Each of a robot's two wrist motors hangs in a window of the fork's cheek and drives a toothed belt, and this part holds the motor and lets the belt be tensioned by ±1 mm along the cheek; with two in a robot, 400 are needed a year. From the motor's axis on the cheek's outer face, the window reaches 21 mm up and down (26 mm up in a notch for the leads, to one side), M4 threads lie 27 mm above and below, and the pulley begins 4 mm in front of the face. Along the cheek the window ends 21.5 mm from the axis on one side, with corners of R5.5; on the other it runs on to the second motor, whose axis lies 43.5 mm away and whose round rear end, Ø37.6 with a 4 mm rounded edge, stands 3 mm proud of this cheek. The 0.62 kg motor has a 40 mm square flange, its corners cut to Ø54, whose front is level with the cheek, a Ø30 pilot 2.5 mm high and four M3 screw holes on Ø46, and its belt pulls with up to 80 N.

Only 4 mm lie between cheek and pulley, so a flat plate is the natural form. It is 3 mm S235, laser-cut, tapped and zinc-plated. That leaves 1 mm to the pulley, hides the 2.5 mm pilot, and gives the M3 screws six turns of thread. Aluminium of the same thickness would hold those short threads less well.

The plate's body is 44 mm wide along the cheek and 46 mm high, so it overlaps the window by 2 mm above and below, except at the notch. A strip 13 mm wide and 66 mm high carries the two M4 slots outside it. The slots are 4.5 mm wide with 2 mm between their end centres, which gives the screws ±1 mm of travel and leaves 3.25 mm of metal at either end. The centre hole is Ø30.3, so the pilot enters without force. Motor and plate are screwed together first and go into the window as one unit.

The other motor sets the width of 44 mm. With both motors moved 1 mm towards each other, a 46 mm square leaves 43.5 − 2 − 23 = 18.5 mm for the other motor's rear end, which has a radius of 18.7 mm there, so they collide by 0.2 mm. A width of 44 mm leaves 43.5 − 2 − 22 = 19.5 mm, and so a gap of 0.8 mm.

Towards the window's near end, the flange's corners meet the window's after 0.8 mm, and no shape of this plate can change that. The fork's designer is therefore asked to end the window 22 mm from the axis instead of 21.5 mm, in both cheeks. The corners then meet only after 1.3 mm, and the motor can use its full 1 mm. In a fork without that change, it has 0.8 mm on that side.

CAD program (CadQuery, mm):

```python
"""Motor plate."""

import cadquery as cq

CLEARANCE = {3: 3.4, 4: 4.5}

# AC servo motor 100 W 0.32 Nm 40 flange, 24 V brake, 17-bit encoder
TINY_PILOT, TINY_CIRCLE, TINY_SCREW = 30, 46, 3
MOTOR_PLATE, MOTOR_PLATE_T, TENSION = (44, 46), 3, 1  # along the cheek it stays clear of the other motor's rear end
MOTOR_PLATE_BOLTS, MOTOR_PLATE_SCREW = ((0, -27), (0, 27)), 4

ears = (
    cq.Workplane("XY")
    .box(13, 66, MOTOR_PLATE_T, centered=(True, True, False))
    .edges("|Z")
    .fillet(5)
)

plate = (
    cq.Workplane("XY")
    .box(*MOTOR_PLATE, MOTOR_PLATE_T, centered=(True, True, False))
    .edges("|Z")
    .fillet(6)
    .union(ears)
)

pilot = cq.Workplane("XY").circle(TINY_PILOT / 2 + 0.15).extrude(MOTOR_PLATE_T)

slots = (
    cq.Workplane("XY")
    .pushPoints(MOTOR_PLATE_BOLTS)
    .slot2D(2 * TENSION + CLEARANCE[MOTOR_PLATE_SCREW], CLEARANCE[MOTOR_PLATE_SCREW])
    .extrude(MOTOR_PLATE_T)
)

taps = (
    cq.Workplane("XY")
    .polarArray(TINY_CIRCLE / 2, 45, 360, 4)
    .circle(TINY_SCREW / 2)
    .extrude(MOTOR_PLATE_T)
)

result = plate.cut(pilot).cut(slots).cut(taps)
```
